Air at up to 6.5 bar must not escape between the cylinder of a gripper and its bolted rear cover, at 5 to 60 °C and with greased parts next to the joint. The seal lies in a recess 0.8 mm deep in the cover: a 62 mm circle about the centre line, with a tab 27.4 mm wide that runs out to the 80 mm rim on one side. Within the tab, two 2.5 mm air drillings lie 33.3 mm from the centre, 15° either side of the tab's middle line, with a 6.8 mm screw hole between them at 35 mm; a groove in the recess floor, 3.4 mm wide and 2.2 mm deep, leads from one of the drillings under the seal to the cylinder; the piston, 54.4 mm across its rear face and widening at 45° to 56.8 mm, comes down to the recess floor inside the seal, and 1,200 seals are needed a year.

The joint needs a flat seal that stands grease, and its outline follows the recess. I cut it from 1 mm NBR sheet, so the closed joint squeezes it by a fifth to 0.8 mm.

Rubber keeps its volume and spreads sideways when squeezed, so the bore and the air holes are cut large. The bore is 58 mm, which keeps the bulging edge off the piston. The air holes are 4 mm over 2.5 mm drillings, so they stay open. The screw hole is 7 mm, only 0.1 mm clear all round, so a little rubber bulges into the 6.8 mm hole, where an M6 screw pushes it aside. The outline stands 0.15 mm clear of the recess walls and drops in without force.

That leaves a ring only 1.85 mm wide, too narrow for a steel-rule die, so the gasket is laser-cut. The tab seals both air holes and the screw hole between them in the same piece, with no loose rings to lose in assembly. Over the groove the rubber is not squeezed, but the drilling and the cylinder hold the same air there, so that strip has nothing to seal.

CAD program (CadQuery, mm):

```python
"""Cover gasket."""

import math
import cadquery as cq

FLANKS = (30, 150, 270)  # directions of the gripper's three mounting screws; the last lies in the tab
BARREL_D = 80
MOUNT_R = 35
PORT_A, PORT_B = 255, 285
AIR_R = 33.3
GASKET_T = 1
GASKET_SEAT_D = 62
GASKET_TAB_W = 27.4
GASKET_GAP = 0.15
GASKET_BORE, GASKET_AIR_D, GASKET_MOUNT_D = 58, 4, 7  # laid in dry; bore and air holes leave the squeezed rubber room to bulge


def polar(r, angle):
    """x and y of a point r out in the direction angle."""
    return r * math.cos(math.radians(angle)), r * math.sin(math.radians(angle))


# a ring, and a tab round both air drillings
tab = (
    cq.Workplane("XY")
    .center(0, -BARREL_D / 2)
    .rect(GASKET_TAB_W - 2 * GASKET_GAP, BARREL_D)
    .extrude(GASKET_T)
)
barrel = cq.Workplane("XY").circle(BARREL_D / 2).extrude(GASKET_T)

# drawn free; the cover squeezes it by a fifth
gasket = (
    cq.Workplane("XY")
    .circle(GASKET_SEAT_D / 2 - GASKET_GAP)
    .extrude(GASKET_T)
    .union(tab)
    .intersect(barrel)
    .faces(">Z")
    .workplane(origin=(0, 0, GASKET_T))
    .hole(GASKET_BORE)
    .pushPoints([polar(AIR_R, PORT_A), polar(AIR_R, PORT_B)])
    .hole(GASKET_AIR_D)
    .pushPoints([polar(MOUNT_R, FLANKS[2])])
    .hole(GASKET_MOUNT_D)
)

result = gasket
```
